- One sheet of the rotor core that carries a servo motor's magnets and passes their flux and torque, 2.2 Nm at most, to the shaft.
- Datum: shaft axis.
- Shaft: knurled seat, 16.02 mm.
- Magnets: ten round the core, each 8.8 mm wide, flat underneath, 2.7 mm thick in the middle and 1.05 mm at the edges. They are bonded on, under a band with an inside diameter of 34.6 mm.
- Two rows, together 20.3 mm long. The second row must stand 3 degrees round from the first; both rows use the same sheet.
- Press tool: two pins, 2 mm across, opposite each other at 11.3 mm radius, line up the core as it goes on the shaft.
- Speed up to 6500 rpm.
- 3.48 million a year.

The sheet is M270-35A, 0.35 mm, blanked with its holes in one stroke from strip with self-bonding varnish, so that the die delivers finished stacks. Each row has 29 sheets.

Ten flats lie 14.6 mm from the axis: 17.3 mm inside the band less 2.7 mm of magnet. Each flat is 8.9 mm wide, 0.1 mm more than its magnet. The ribs between them reach 15.8 mm radius and stand about 0.55 mm high, enough to place a magnet while its bond cures, and lower than its 1.05 mm edge.

The two index holes sit 1.5 degrees off the middle of a pole. When one stack is turned over and the holes are set in line on the tool's pins, the poles come out 3 degrees apart, with no second die. About 2.3 mm of steel remains on each side of a hole. The 16 mm bore presses on the knurl.

The model, in build123d:

```python
"""Rotor lamination."""

from build123d import *

CORE_SEAT_D = 16
SHEET_T = 0.35
POLES, ROW_OFFSET = 10, 3
MAGNET_SEAT = 14.6
MAGNET_W = 8.8
MAGNET_T = 2.7
MAGNET_PLAY = 0.1
RIB_R = 15.8
INDEX_R, INDEX_D = 11.3, 2  # holes for the pins of the press tool


def rotor_outline():
    """Ten flats for the magnets, with a rib between each two."""
    with BuildSketch() as core:
        Circle(RIB_R)
        with PolarLocations(MAGNET_SEAT, POLES):
            Rectangle(MAGNET_T, MAGNET_W + MAGNET_PLAY, align=(Align.MIN, Align.CENTER), mode=Mode.SUBTRACT)
        Circle(CORE_SEAT_D / 2, mode=Mode.SUBTRACT)
        # index holes, half the rows' offset off a pole: one stack is turned over, and the holes are set in line
        with PolarLocations(INDEX_R, 2, ROW_OFFSET / 2):
            Circle(INDEX_D / 2, mode=Mode.SUBTRACT)
    return core.sketch


with BuildPart() as sheet:
    extrude(rotor_outline(), amount=SHEET_T)

result = sheet.part
```
